The lid of a welded pedestal, on which the drive of a turning table stands. Datum: the table's axis, in the lid's upper face; x along the pedestal, mm.
- Walls below, welded on: outer faces at x=−150 and y=±116. An end plate rises past the lid at x=245.
- Gear housing on top: M10 threads at radius 100, at 60, 120, 180, 240 and 300°; two 10 mm dowels at (0,±96).
- Its motor, 100 square, hangs down through the lid at x=102. A grease inlet at x=−58, 28 off the centre line, must be reached from below.
- A 15 mm welding cable passes at (205,−40) in a rubber bush for a 32 mm hole.
- Load: 5.5 kN down, 900 N m of torque at peak.
- The housing must sit flat after welding.
- 300 a year.

Welding will pull this plate out of flat, and the housing above holds gears. So I cut it 0.5 mm over thickness from S235, weld the pedestal, then grind the face down to 17.5 mm and ream the dowel holes last.

One window, from x = −74 to 160 and 116 mm wide, lets the motor through and opens the way to the grease inlet. The five screw holes lie round it, with about 20 mm of metal or more to its edge. A sixth at 0° would fall into the window.

At 900 N m each screw's share is 900 / 0.1 / 5 = 1.8 kN, which friction under a tight M10 holds; the dowels are there for position.

The upper edges are rounded to 8 mm on three sides. The fourth stays square, since it is welded to the end plate.

The part in FreeCAD (millimetres):

```python
"""Top plate. The origin is on the table's axis in the lower face; the upper face, the brief's datum, is at z = 17.5."""

import math
import FreeCAD as App
import Part
from FreeCAD import Vector

CLEAR = {3: 3.4, 4: 4.5, 5: 5.5, 6: 6.6, 8: 9, 10: 11, 12: 13.5, 16: 18}


def polar(r, angle):
    return r * math.cos(math.radians(angle)), r * math.sin(math.radians(angle))


def grid(xs, ys):
    return [(x, y) for x in xs for y in ys]


def both(v):
    return -v, v


SKIM = 0.5  # ground off a plate's face once its weldment is whole
SLIP = 0.02  # on a hole or slot that slides over a dowel or key
PEDESTAL_X = (-150, 245)
PEDESTAL_HALF = 116
TOP_PLATE = 18 - SKIM
EDGE_ROUND = 8
TOP_WINDOW = (-74, 160, 58)
HOUSING_AT = [polar(100, a) for a in range(60, 301, 60)]
HOUSING_PINS, BIG_DOWEL = grid([0], both(96)), (10, 30)
RETURN_HOLE = (205, -40)


def oblong(x0, x1, y0, y1, z0, z1):
    return Part.makeBox(x1 - x0, y1 - y0, z1 - z0, Vector(x0, y0, z0))


def upright_edges(shape):
    return [e for e in shape.Edges if abs(e.tangentAt(e.FirstParameter).z) > 0.999]


def drill(d, depth, at):
    return [Part.makeCylinder(d / 2, depth + 1, Vector(x, y, TOP_PLATE - depth)) for x, y in at]


def top_plate_blank():
    blank = oblong(*PEDESTAL_X, *both(PEDESTAL_HALF), 0, TOP_PLATE)
    corners = [e for e in upright_edges(blank) if e.CenterOfMass.x < PEDESTAL_X[0] + 0.01]
    return blank.makeFillet(EDGE_ROUND + 1, corners)


plate = top_plate_blank()
rim = [
    e for e in plate.Edges
    if e.CenterOfMass.z > TOP_PLATE - 0.01 and e.CenterOfMass.x < PEDESTAL_X[1] - 0.01
]
plate = plate.makeFillet(EDGE_ROUND, rim)

window = oblong(*TOP_WINDOW[:2], *both(TOP_WINDOW[2]), -1, TOP_PLATE + 1)
window = window.makeFillet(10, upright_edges(window))

TOP_PLATE_HOLES = drill(CLEAR[10], TOP_PLATE + 1, HOUSING_AT)
TOP_PLATE_BUSH = drill(32, TOP_PLATE + 0.5, [RETURN_HOLE])
TOP_PLATE_DOWELS = drill(BIG_DOWEL[0] + SLIP, TOP_PLATE + 1, HOUSING_PINS)

for tool in [window] + TOP_PLATE_HOLES + TOP_PLATE_BUSH + TOP_PLATE_DOWELS:
    plate = plate.cut(tool)

result = plate
Part.show(result)
```
